Design the skin that closes a control console over its top, back and foot, 200 a year. Take x forward and z up from the top rear corner.

The side plates' outer faces are 260 mm apart. The console's outside runs from (342, 92) to (0, 0), (0, −180) and (36, −251), then level forward. A cover stands at x 294. M4 nuts sit at y ±116: 40 and 320 mm up the slope, 41 and 146 mm down the back, and at x 72 and 262 underneath.

On the slope, a handle stand has M5 screws at 108 and 156 mm, y ±22, and two cables enter through a 16 mm grommet at 205 mm. Staff push the handle with 100 N, 108 mm above. An M18 sensor sits 97 mm down the back. Underneath are a mains inlet (x 102, y −60), an earth stud (x 102, y 20) and two floor sensors (x 192, y ±80). The inlet has M4 screws 46 mm ahead of and behind its middle, where its leads rise into the console. Each sensor looks back and 35° outward, with M4 screws 16 mm to either side of its lead. The electronics inside need air. Wet hands and hoses touch it daily.

One sheet bent three times covers all four faces without a seam on top, where water would get in. I use 2 mm stainless 304, laser cut and left bare. Daily handling then has no paint to wear off, and the earth stud gets clean metal.

The blank is about 870 × 260 mm. The bends have a 4 mm outside radius. The foot ends at x 292, 2 mm short of the cover.

A push of 100 N at 108 mm puts 100 × 108 / 48 = 225 N on each pair of stand screws. Twelve 4.5 mm holes take the screws that fix top, back and foot to the side plates.

Two air slots, 7 × 200 mm, are in the slanting face. It looks down and back, so drips don't run in. The sensor hole is 18.5 mm, the cable hole 16.2 mm. Each floor sensor has a 10 mm hole for its lead.

Left as cut, the edges would cut hands, and chafe the mains and sensor leads where they pass the foot. So all cut edges are rounded by 0.5 mm on both faces, before the sheet is bent. A grommet's rim would hold the inlet and the floor sensors off the sheet, so each of their leads has a 1 mm thick heat-shrink sleeve instead, from its unit to 10 mm above the foot. The 7 mm mains lead and its 3 mm earth lead then take 9 + 5 = 14 mm of their 16 mm hole, and each 4 mm sensor lead takes 6 mm of its 10 mm hole.

The part in build123d (millimetres):

```python
"""Console wrap. The brief's datum, the top rear corner, lies at (-662, 0, 826) here; the axes run the same way."""

import math
from build123d import *

POST_X = -308
POST_DEEP = 54
SENSOR_HOLE = 18.5
COVER_X = POST_X - POST_DEEP - 6
WRAP_EARTH = (-560, 20)
REAR_DROP = (-470, 80, 145)
DROP_HOLES = 16
DESK_AT, DESK_TILT, CONSOLE_HALF, CONSOLE_FRONT = (-662, 0, 826), 15, 130, -320
CONSOLE_KNEE, CONSOLE_HEEL, CONSOLE_LOW, WRAP_END = 646, -626, 575, COVER_X - 2
DESK_SCREWS, BACK_SCREWS, FOOT_SCREWS, WRAP_SCREW_Y = (40, 320), (680, 785), (-590, -400), 116
REAR_SONAR_Z = 729
SOCKET_AT = (-560, -60)
STAND_SCREWS = [(x, y) for x in (108, 156) for y in (-22, 22)]
GLAND_X = 205
CUT = Mode.SUBTRACT


def outline(points):
    """A face through (x, y) or (x, y, corner radius)."""
    face = Face(Wire.make_polygon([p[:2] for p in points]))
    for x, y, r in (p for p in points if len(p) > 2):
        face = face.fillet_2d(r, [min(face.vertices(), key=lambda v: math.hypot(v.X - x, v.Y - y))])
    return face if face.normal_at().Z > 0 else -face


def oblong(x0, x1, y0, y1, r=0):
    return [(x, y, r)[:3 if r else 2] for x, y in ((x0, y0), (x1, y0), (x1, y1), (x0, y1))]


def plate(points, z0, z1, at=Plane.XY, mode=Mode.ADD):
    """An outline, extruded from z0 to z1 over a plane."""
    extrude(at.offset(z0) * outline(points), amount=z1 - z0, dir=at.z_dir, mode=mode)


def block(x0, x1, y0, y1, z0, z1, r=0, at=Plane.XY, mode=Mode.ADD):
    plate(oblong(x0, x1, y0, y1, r), z0, z1, at, mode)


def rods(d, z0, z1, spots=((0, 0),), at=Plane.XY, mode=Mode.ADD):
    """Round bosses from z0 to z1 over a plane."""
    extrude([at.offset(z0) * Pos(x, y) * Face(Wire.make_circle(d / 2)) for x, y in spots], amount=z1 - z0, dir=at.z_dir, mode=mode)


def holes(d, z0, z1, spots=((0, 0),), at=Plane.XY):
    rods(d, z0, z1, spots, at, CUT)


def grid(xs, ys):
    return [(x, y) for x in xs for y in ys]


def pair(v):
    return -v, v


def polar(r, angle, x=0, y=0):
    return x + r * math.cos(math.radians(angle)), y + r * math.sin(math.radians(angle))


def strip(points, t, z0, z1, at=Plane.XY):
    """A bent strip whose outside turns left through (x, y, radius); it is z0 to z1 wide."""
    inner = []
    for k, p in enumerate(points):
        ways = [(Vector(b[:2]) - Vector(a[:2])).normalized() for a, b in zip(points[max(k - 1, 0):], points[max(k, 1):k + 2])]
        left = Vector(-ways[0].Y - ways[-1].Y, ways[0].X + ways[-1].X) * (t / (1 + ways[0].dot(ways[-1])))
        inner.append((p[0] + left.X, p[1] + left.Y, *(r - t for r in p[2:])))
    plate(points + inner[::-1], z0, z1, at)


def facing(point, way, x=None):
    return Plane(tuple(point), x or ((1, 0, 0) if abs(way[0]) < 0.9 else (0, 1, 0)), tuple(way))


UP, DOWN = (0, 0, 1), (0, 0, -1)
FRONT = Plane.YZ
SIDE = Plane.XZ
DESK = Plane(Location(DESK_AT, (0, -DESK_TILT, 0)))  # the console's top, x up its slope


def drop_screws(x, y, heading):
    return [polar(d, s * heading + 90, x, s * y) for s in pair(1) for d in pair(DROP_HOLES)]


def console_section(inset):
    """The console's side, inset from its wrap: from the front of the top, round the back, to the front of the foot."""
    rear, slope = DESK_AT[0] + inset, math.tan(math.radians(DESK_TILT))
    top = lambda x: DESK_AT[2] + (x - DESK_AT[0]) * slope - inset * math.hypot(1, slope)
    return [(CONSOLE_FRONT, top(CONSOLE_FRONT)), (rear, top(rear)), (rear, CONSOLE_KNEE + inset * 0.24), (CONSOLE_HEEL + inset * 0.61, CONSOLE_LOW + inset), (CONSOLE_FRONT, CONSOLE_LOW + inset)]


def wrap_screws():
    """The wrap's three screwed faces, looking out, each with its screws along it."""
    back, foot = facing((DESK_AT[0], 0, 0), (-1, 0, 0), UP), facing((0, 0, CONSOLE_LOW), DOWN)
    return [(DESK, DESK_SCREWS), (back, BACK_SCREWS), (foot, FOOT_SCREWS)]


first, *corners, last = console_section(0)
slant = Vector(CONSOLE_HEEL - DESK_AT[0], 0, CONSOLE_LOW - CONSOLE_KNEE).normalized()
chin = Plane((DESK_AT[0], 0, CONSOLE_KNEE), slant, (slant.Z, 0, -slant.X))
# All cut edges are rounded by 0.5 on both faces, before bending; they are drawn sharp here
with BuildPart() as wrap:
    strip([first, *((*p, 4) for p in corners), (WRAP_END, CONSOLE_LOW)], 2, -CONSOLE_HALF, CONSOLE_HALF, SIDE)
    for face, spots in wrap_screws():
        holes(4.5, -3, 1, grid(spots, pair(WRAP_SCREW_Y)), face)
    holes(5.5, -3, 1, STAND_SCREWS, DESK)
    holes(16.2, -3, 1, [(GLAND_X, 0)], DESK)
    holes(SENSOR_HOLE, DESK_AT[0] - 1, DESK_AT[0] + 3, [(0, REAR_SONAR_Z)], FRONT)
    holes(4.5, CONSOLE_LOW - 1, CONSOLE_LOW + 3, [WRAP_EARTH, *((SOCKET_AT[0] + d, SOCKET_AT[1]) for d in pair(46)), *drop_screws(*REAR_DROP)])
    holes(16, CONSOLE_LOW - 1, CONSOLE_LOW + 3, [SOCKET_AT])  # the inlet's leads pass, in sleeves 1 thick
    holes(10, CONSOLE_LOW - 1, CONSOLE_LOW + 3, grid(REAR_DROP[:1], pair(REAR_DROP[1])))  # the sensors' leads pass, in sleeves 1 thick
    for x in (16, 28):  # vents
        block(x, x + 7, -100, 100, -3, 1, 3, chin, CUT)

result = wrap.part
```
